Three steps lead up to a machine's operator platform. Four upright frames carry them, and in each frame one bearer lies under every tread, running from its rear to its front.

- Each step is 300 deep; measure from its rear edge.
- The tread, 3 mm sheet, lies on the bearer. Its folded riser hangs in front, with its inner face at 303.
- A leg 40 wide across the stairs stands under the bearer from 240 to 300.
- Under the top step a second leg stands from 0 to 60. On the two lower steps the bearer's rear end instead butts on the front face of the leg behind.
- Legs are sawn to suit the bearer's height.
- One bearer should carry 400 kg of people and tools.
- One piece should fit all three steps; 120 a year.

The bearer is a short beam: on the lower steps it has a leg under its front, and at its rear only a weld to the leg behind. Between them 240 is clear. With all 400 kg in the middle it bends with 3.9 kN × 0.24 / 4 = 0.234 kN m.

I saw it from S235 tube, 40 × 60 × 3, set on edge. Its section modulus of about 8,700 mm³ keeps the stress near 27 N/mm², so strength isn't what sets the size. The 40 width matches the legs, so the walls line up at the joint. The 60 height gives the rear end a tall weld where nothing supports it from below.

Both ends are cut square at 300. The rear one fits flat on a leg, and the front one stays 3 short of the riser, which hides the open tube. The same cut serves all three steps.

The part in FreeCAD (millimetres):

```python
"""Step bearer."""

import FreeCAD as App
import Part
from FreeCAD import Vector

WALL = 3  # frame tubes
TRACK_TUBE_W, TRACK_TUBE_H = 40, 60
STEP_GOING = 300


def rounded_bar(length, width, height, radius, y=0):
    """Bar along x, from y, centred in height, with its long edges rounded."""
    bar = Part.makeBox(length, width, height, Vector(0, y, -height / 2))
    long_edges = [e for e in bar.Edges if e.BoundBox.XLength > length / 2]
    return bar.makeFillet(radius, long_edges)


def box_tube(length, width, height, wall):
    """Tube along x, from y = 0 to its width, centred in height."""
    outer = rounded_bar(length, width, height, 1.5 * wall)
    inner = rounded_bar(length, width - 2 * wall, height - 2 * wall, 0.5 * wall, wall)
    return outer.cut(inner)


length = STEP_GOING

result = box_tube(length, TRACK_TUBE_W, TRACK_TUBE_H, WALL)
Part.show(result)
```
